Between a robot's tub and its deck we need a frame that carries the deck and gives it a tidy edge. Datum: centre of the tub's top face, x across, y back, mm.

The tub's outline is a cross, 440 x 236 over the ends and 300 x 231 over the middle, with M4 threads at (±142,±107.5) and (±110,±212). The deck is 3.04 mm sheet in two pieces that meet at y 148. It must lie flush, with its edge protected all round; its outline is 435.4 x 231.4 and 295.4 x 226.4. It shares the eight tub screws, and has eight more M4 screws at (±44.5,±154) and (±55,±154), where there is no tub beneath.

The deck carries 20 kg. A 70 x 135 battery at the centre must lift out through the frame. Indoor use, visible all round, 200 a year.

The deck needs support in three places: along its edge, at the seam, and at the eight screws that have no tub under them. One flat frame with two cross bars does all three. Each bar is 24 mm wide, centred on y ±151, so the rear one lies under both edges of the seam.

I laser cut the blank from 6.35 mm 6061 and mill a rebate 3.04 mm deep, which leaves 3.31 mm under the sheet and a 3 mm lip round it. The sheet has 0.3 mm of play to the lip. The frame overhangs the tub by 1 mm, which hides small errors in the tub's outline.

In the bars, 5.4 mm holes take clinch nuts, because 3.3 mm is thin for an M4 thread. The side rails are only 6.5 mm wide, so each corner screw gets a gusset. The top edge is chamfered 0.5 mm and the frame is anodised.

The model, in FreeCAD:

```python
"""Rim."""

import FreeCAD as App
import Part
from FreeCAD import Vector
from math import sqrt

HALF_LENGTH, END_HALF_WIDTH = 221, 119
HALF_WIDTH, MID_HALF_LENGTH = 151, 116.5
CORNER_R, RECESS_R = 10, 7
RIM_T = 6.35
RIM_LIP = 3
RIM_WIDTH = 6.5
LID_T = 3.04
SCREW_INSET = 9
BAR_Y, BAR_SCREW_X = 154, (44.5, 55)
BAR_MID, BAR_HALF_WIDTH = 151, 12  # cross bars of the rim
RIM_EDGE = 0.5
GUSSET_R = 8.75
M4_CLEAR = 4.5
CLINCH_HOLE = 5.4
CORNER_SCREWS = [(sx * (x - SCREW_INSET), sy * (y - SCREW_INSET))
                 for x, y in ((HALF_WIDTH, MID_HALF_LENGTH), (END_HALF_WIDTH, HALF_LENGTH)) for sy in (-1, 1) for sx in (-1, 1)]
BAR_SCREWS = [(sx * x, sy * BAR_Y) for sy in (-1, 1) for sx in (-1, 1) for x in BAR_SCREW_X]


def rounded_face(corners):
    """A face with square corners, each given as (x, y, radius)."""
    points = [Vector(x, y, 0) for x, y, r in corners]
    arcs = []
    for i, (x, y, r) in enumerate(corners):
        p = points[i]
        u = (points[i - 1] - p).normalize()
        v = (points[(i + 1) % len(points)] - p).normalize()
        arcs.append((p + u * r, p + (u + v) * (r * (1 - 1 / sqrt(2))), p + v * r))
    edges = []
    for i, (start, middle, end) in enumerate(arcs):
        edges.append(Part.Arc(start, middle, end).toShape())
        edges.append(Part.LineSegment(end, arcs[(i + 1) % len(arcs)][0]).toShape())
    return Part.Face(Part.Wire(edges))


def mirrored(corners):
    """The corners, followed by their mirror image across the Y axis."""
    return corners + [(-x, y, r) for x, y, r in reversed(corners)]


def turned(corners):
    """The corners, turned half a turn about the origin."""
    return [(-x, -y, r) for x, y, r in corners]


def plan(inset):
    """The cross-shaped outline, inset from the rim's edge."""
    a, b, c, d = END_HALF_WIDTH - inset, HALF_LENGTH - inset, HALF_WIDTH - inset, MID_HALF_LENGTH - inset
    half = mirrored([(c, d, CORNER_R - inset), (a, d, RECESS_R + inset), (a, b, CORNER_R - inset)])
    return rounded_face(half + turned(half))


def rim_blank():
    """The rim's blank: a frame with two cross bars and a gusset at each corner screw."""
    a, b = END_HALF_WIDTH - RIM_WIDTH, HALF_LENGTH - RIM_WIDTH
    c, d = HALF_WIDTH - RIM_WIDTH, MID_HALF_LENGTH - RIM_WIDTH
    gusset = SCREW_INSET + GUSSET_R
    middle = mirrored([
        (c, MID_HALF_LENGTH - gusset, 2),
        (HALF_WIDTH - gusset, MID_HALF_LENGTH - gusset, GUSSET_R),
        (HALF_WIDTH - gusset, d, 2),
        (a, d, RECESS_R + RIM_WIDTH),
        (a, BAR_MID - BAR_HALF_WIDTH, 2),
    ])
    end = mirrored([
        (a, BAR_MID + BAR_HALF_WIDTH, 2),
        (a, HALF_LENGTH - gusset, 2),
        (END_HALF_WIDTH - gusset, HALF_LENGTH - gusset, GUSSET_R),
        (END_HALF_WIDTH - gusset, b, 2),
    ])
    windows = [rounded_face(w).extrude(Vector(0, 0, RIM_T))
               for w in (middle + turned(middle), end, turned(end))]
    holes = [Part.makeCylinder(M4_CLEAR / 2, RIM_T, Vector(x, y, 0)) for x, y in CORNER_SCREWS]
    holes += [Part.makeCylinder(CLINCH_HOLE / 2, RIM_T, Vector(x, y, 0)) for x, y in BAR_SCREWS]
    return plan(0).extrude(Vector(0, 0, RIM_T)).cut(windows + holes)


recess = plan(RIM_LIP).extrude(Vector(0, 0, LID_T)).translated(Vector(0, 0, RIM_T - LID_T))
rim = rim_blank().cut(recess)
top = max(rim.Faces, key=lambda f: f.CenterOfMass.z)
rim = rim.makeChamfer(RIM_EDGE, top.OuterWire.Edges)

result = rim
Part.show(result)
```
